The last piece of a robot arm: grippers bolt to its front, and its back is bolted to the output of a reducer.

The front must follow ISO 9409-1-100-6-M8: 125 mm h8 outside, a 63 mm H7 recess, six M8 on a 100 mm circle, and an 8 mm H7 pin hole. The tool face lies 18 mm in front of the reducer's output face.

That output is a disc of 96 mm diameter with twelve M6 threads on a 78 mm circle. A 6 mm pin on the same circle, 10 mm long in this part, sets the angle. It stands midway between two of the threads, 60° anticlockwise from the 8 mm pin hole as seen from the front. A rotary seal runs on the 125 mm diameter, from 11 to 21 mm behind the tool face.

It carries a 70 kg payload and a twisting torque that peaks at 520 N m. Grippers are changed often, and coolant splashes on it. Build rate: 400 a year.

Frequent gripper changes wear threads, and a seal runs on the rim, so the flange is 42CrMo4, turned from bar. Nickel plating protects it from coolant without hiding the fits under paint.

It is 22 mm long. The front 18 mm sets the distance to the reducer, and the last 4 mm is a collar that centres on the 96 mm disc and gives the seal its full track.

The twelve M6 screws go in from the front, with their heads sunk 7 mm so that the tool face stays flat. At about 15 kN each and a friction of 0.12 they hold 12 × 15,000 × 0.12 × 0.039 = 840 N m, against the 520 N m peak. The pin only sets the angle.

The M8 threads are 13 mm deep and end inside the metal, so no coolant gets through them. The twelve M6 holes do run through, and without a seal coolant creeps under the heads and along the joint to behind the rotary seal. So a thin bead of anaerobic flange sealant goes round the rim of the 96 mm disc just before the flange is fitted, and coolant in the joint stops there. The collar slides over the bead and pushes the surplus back, so the clamped face gets none, as the friction sum needs. Each time the flange comes off, the old sealant is cleaned away and a new bead laid. The recess is 6 mm deep, and a 50 mm well goes 4 mm deeper. That leaves a closed 8 mm web in the middle.

The model, in OpenSCAD:

```openscad
// Tool flange.

$fn = 96;

HAND = 200;
DRILL_POINT = 0.3;  // its length, in diameters
eps = 0.01;

// M8 tool screws
TOOL_SCREW = 8;
TOOL_PITCH = 1.25;
TOOL_DRILL = 6.8;
TOOL_DEPTH = 13;

// M6 carrier screws
CLEAR = 6.6;
SINK = 11;
SINK_DEPTH = 7;

// The reducer's output; a bolt circle is [pcd, count, start]
CARRIER = 96;
OUT_BOLTS = [78, 12, 15];
OUT_RECESS = 4;
WRIST_DOWEL = [6, 20];
DOWEL_ANGLE = 30;  // angle on the bolt circle

J6_FACE = -182;
FLANGE_D = 125;
FLANGE_RECESS = [63, 6];
FLANGE_WELL = [50, 10];
FLANGE_BOLTS = [100, 6, 0];
FLANGE_PIN = 8;
PIN_DEPTH = 10;
FLANGE_THICK = HAND + J6_FACE;

SLIP = 0.03;  // taken off the rim's diameter, to lie in the middle of h8
EDGE = 0.8;


module bolt_circle(bolts) {
    for (k = [0 : bolts[1] - 1])
        rotate(bolts[2] + k * 360 / bolts[1])
            translate([bolts[0] / 2, 0, 0])
                children();
}

// A tapped hole, up from z = 0
module tapped(d, drill, pitch, depth) {
    translate([0, 0, -eps]) {
        cylinder(d = d, h = depth + eps);
        cylinder(d = drill, h = depth + 3 * pitch + eps);
    }
}

// A counterbored hole for a screw, up from z = 0
module clearance(d, length, seat, sink) {
    translate([0, 0, -eps]) {
        cylinder(d = seat, h = sink + eps);
        cylinder(d = d, h = length + 2 * eps);
    }
}

// A dowel is pressed home in one piece by half its length.
// Reamed in a jig; the hole ends in the drill's point
module dowel_hole(dowel) {
    r = dowel[0] / 2;
    depth = dowel[1] / 2;
    rotate_extrude()
        polygon([
            [0, -depth - DRILL_POINT * dowel[0]],
            [r, -depth],
            [r, eps],
            [0, eps]
        ]);
}

// The turned piece, with its outer corners chamfered
module turned() {
    rim = (FLANGE_D - SLIP) / 2;
    recess = FLANGE_RECESS[0] / 2;
    well = FLANGE_WELL[0] / 2;
    seat = CARRIER / 2;
    top = FLANGE_THICK + OUT_RECESS;

    rotate_extrude($fn = 288)
        polygon([
            [0, FLANGE_WELL[1]],
            [well, FLANGE_WELL[1]],
            [well, FLANGE_RECESS[1] + EDGE],
            [well + EDGE, FLANGE_RECESS[1]],
            [recess, FLANGE_RECESS[1]],
            [recess, EDGE],
            [recess + EDGE, 0],
            [rim - EDGE, 0],
            [rim, EDGE],
            [rim, top - EDGE],
            [rim - EDGE, top],
            [seat + EDGE, top],
            [seat, top - EDGE],
            [seat, FLANGE_THICK],
            [0, FLANGE_THICK]
        ]);
}

difference() {
    turned();

    // Tool screws
    bolt_circle(FLANGE_BOLTS)
        tapped(TOOL_SCREW, TOOL_DRILL, TOOL_PITCH, TOOL_DEPTH);

    // Tool pin
    translate([0, FLANGE_BOLTS[0] / 2, -eps])
        cylinder(d = FLANGE_PIN, h = PIN_DEPTH + eps);

    // Clocking dowel
    rotate(DOWEL_ANGLE)
        translate([OUT_BOLTS[0] / 2, 0, FLANGE_THICK])
            dowel_hole(WRIST_DOWEL);

    // Carrier screws
    // These run through, so the flange is fitted with sealant on the rim of the reducer's disc
    bolt_circle(OUT_BOLTS)
        clearance(CLEAR, FLANGE_THICK, SINK, SINK_DEPTH);
}
```
